A patient trolley has a drive housing at each end of its deck, and this is the housing's inner wall. Positions are from the deck's middle and top. Two shafts turn in 32 × 9 mm bearings at ±328, 74 down. A guide rail with M4 screws every 60 mm over ±360 lies on the outer face, 21 down. One chain idler takes an M10 bolt, 76 down and 363 to the side, on opposite sides at the two ends as seen from outside. On the inner face, a gear case at each shaft takes six M5 screws. Side members meet the wall with M5 screws at ±379, 22 and 66 down, and the deck frame with M8 screws at ±183, 96 down, and ±215, 56 down. A top cover, a floor and corner blocks close the housing round the wall's edges. Each chain pulls up to 2.1 kN. 400 are needed a year, for both ends.

This wall locates bearings, guide and idlers against each other, so it is one flat plate of 6061-T6, machined after laser cutting. Bearing seats and face holes are made in one set-up, which keeps the chain parallel to the guide.

The plate is 12 mm thick. A 9 mm bearing sinks in flush and still has a 3 mm lip behind it, and an M4 thread in the edge keeps 4 mm of metal on each side. The seats are 31.98 mm, a light press on the bearing.

The outline is 778 mm wide and 115 high. Its lower corners slope up, so the floor is a sheet with two shallow bends. The edges carry blind threads for cover, floor and corner blocks, so the housing needs no brackets.

Each shaft, idler and frame hole is repeated left and right. The same piece therefore fits both ends of the trolley.

The part in build123d (millimetres):

```python
"""Bulkhead."""

import math
from build123d import *

X, Y, Z = Vector(1, 0, 0), Vector(0, 1, 0), Vector(0, 0, 1)
BOTH = (-1, 1)
PITCH = {3: 0.5, 4: 0.7, 5: 0.8, 6: 1, 8: 1.25, 10: 1.5, 12: 1.75}  # ISO metric coarse
CLEAR = {3: 3.4, 4: 4.5, 5: 5.5, 6: 6.6, 8: 9, 10: 11, 12: 12.5}


def polar(radius, angle):
    return Vector(radius * math.cos(math.radians(angle)), radius * math.sin(math.radians(angle)))


TAB_SCREWS = ((183, -96), (215, -56))
SIDE_PORTS = ((379, -22), (379, -66))
HOUSING_Y = 389
WALL = 12
TOP_COVER = 3
HOUSING_KNEE, HOUSING_CORNER = Vector(250, -118), Vector(HOUSING_Y, -103)
COVER_SCREW_Y, FLOOR_SCREW_Y = (-330, -110, 110, 330), (-200, 0, 200)
CORNER_SCREW_Z = -10
CHAIN_PITCH, CHAIN_LINKS, SPROCKET_TEETH, CHAIN_Z, SHAFT_Y = 9.525, 158, 13, -74, 328  # 06B-1
CHAIN_SPAN = (CHAIN_LINKS - SPROCKET_TEETH) / 2 * CHAIN_PITCH
IDLER_Y = CHAIN_SPAN - SHAFT_Y
BEARING_D = 32
BEARING_W = 9
BEARING_SEAT = BEARING_D - 0.02  # N7
MODULE = 2
GEAR_TEETH = 22
MOTOR_TILT = 30
GEAR_SPAN = MODULE * GEAR_TEETH
CASE_SCREWS = (Vector(2, -31), Vector(2, 31))
MOTOR_PCD = 70
MOTOR_SCREWS = [X * GEAR_SPAN + polar(MOTOR_PCD / 2, 45 + 90 * k) for k in range(4)]  # on the gear case
GUIDE_Z = -21
GUIDE_PITCH = 60
GUIDE_HOLES = [k * GUIDE_PITCH for k in range(-6, 7)]
IDLER_THROW = 2.2
DRILLED = []


def outline(*corners):
    """A face in XY through corners (x, y) or (x, y, radius)."""
    points = [Vector(*tuple(c)[:2]) for c in corners]
    edges, ends = [], []
    for k, (corner, p) in enumerate(zip(corners, points)):
        radius = corner[2] if isinstance(corner, tuple) and len(corner) > 2 else 0
        a, b = (points[k - 1] - p).normalized(), (points[(k + 1) % len(points)] - p).normalized()
        half = math.acos(max(-1, min(1, a.dot(b)))) / 2
        ends.append((p + a * radius / math.tan(half), p + b * radius / math.tan(half)))
        if radius:
            edges.append(Edge.make_three_point_arc(ends[-1][0], p + (a + b).normalized() * (radius / math.sin(half) - radius), ends[-1][1]))
    edges += [Edge.make_line(a[1], b[0]) for a, b in zip(ends, ends[1:] + ends[:1]) if (a[1] - b[0]).length > 1e-6]
    face = Face(Wire(edges))
    return face if face.normal_at().Z > 0 else -face


def mirrored(*corners):
    """Corners of a right half, followed by those of the left half."""
    return [*corners, *[(-c[0], *c[1:]) for c in corners[::-1] if c[0]]]


def rod(d, length, *spots, way=Z, mode=Mode.ADD):
    add([Solid.make_cylinder(d / 2, length, Plane(origin=Vector(*s), z_dir=way)) for s in spots or [(0, 0, 0)]], mode=mode)


def hole(d, depth, spots, into=Z, tap=False, blind=False, ream=False, sink=0, fine=0):
    """Machined holes. A blind thread is drilled two pitches deeper; sink is a 90 degree countersink's diameter, fine a fine thread's pitch."""
    for spot in spots:
        start = Plane(origin=Vector(*spot), z_dir=into)
        tools = [Solid.make_cylinder(d / 2, depth, start)]
        if tap and blind:
            tools.append(Solid.make_cylinder((d - PITCH[d]) / 2, depth + 2 * PITCH[d], start))
        if sink:
            tools.append(Solid.make_cone(sink / 2, 0, sink / 2, start))
        add(tools[0].fuse(*tools[1:]) if tools[1:] else tools[0], mode=Mode.SUBTRACT)
        DRILLED.append(dict(at=start.origin, into=Vector(into), d=d, depth=depth, tap=tap, blind=blind, ream=ream, sink=sink, fine=fine))


def cut_holes(d, thick, *spots):
    """Plain round holes. The openings behind the bearings are cut with the outline; the bearing seats are machined."""
    rod(d, thick, *spots, mode=Mode.SUBTRACT)


def housing_wall():
    return outline(*mirrored(tuple(HOUSING_KNEE)[:2], tuple(HOUSING_CORNER)[:2], (HOUSING_Y, -TOP_COVER)))


def edge_holes(corner_screw_z):
    """The threads for top cover, floor and corner blocks in a housing wall's edges."""
    hole(3, 7, [(y, -TOP_COVER, WALL / 2) for y in COVER_SCREW_Y], -Y, tap=True, blind=True)
    hole(4, 10, [(y, HOUSING_KNEE.Y, WALL / 2) for y in FLOOR_SCREW_Y], Y, tap=True, blind=True)
    for s in BOTH:
        hole(4, 11, [(s * HOUSING_Y, z, WALL / 2) for z in corner_screw_z], -s * X, tap=True, blind=True)


def case_place(side):
    """A gear case on the bulkhead's inner face, in the bulkhead's coordinates."""
    return Pos(side * SHAFT_Y, CHAIN_Z) * Rot(0, 0, 90 + side * (90 - MOTOR_TILT))


with BuildPart() as p:
    extrude(housing_wall(), WALL)
    shafts = [(s * SHAFT_Y, CHAIN_Z) for s in BOTH]
    cut_holes(BEARING_D - 4, WALL, *shafts)
    cut_holes(BEARING_SEAT, BEARING_W, *[(*c, WALL - BEARING_W) for c in shafts])
    hole(4, WALL, [(y, GUIDE_Z, WALL) for y in GUIDE_HOLES], -Z, tap=True)
    hole(10, WALL, [(s * IDLER_Y, CHAIN_Z - IDLER_THROW, WALL) for s in BOTH], -Z, tap=True)
    hole(5, WALL, [(case_place(s) * Pos(c + Z * WALL)).position for s in BOTH for c in (*CASE_SCREWS, *MOTOR_SCREWS)], -Z, tap=True)
    hole(CLEAR[5], WALL, [(s * y, z, WALL) for y, z in SIDE_PORTS for s in BOTH], -Z, sink=11.4)
    hole(CLEAR[8], WALL, [(s * y, z, WALL) for y, z in TAB_SCREWS for s in BOTH], -Z)
    edge_holes([CORNER_SCREW_Z])

result = p.part
```
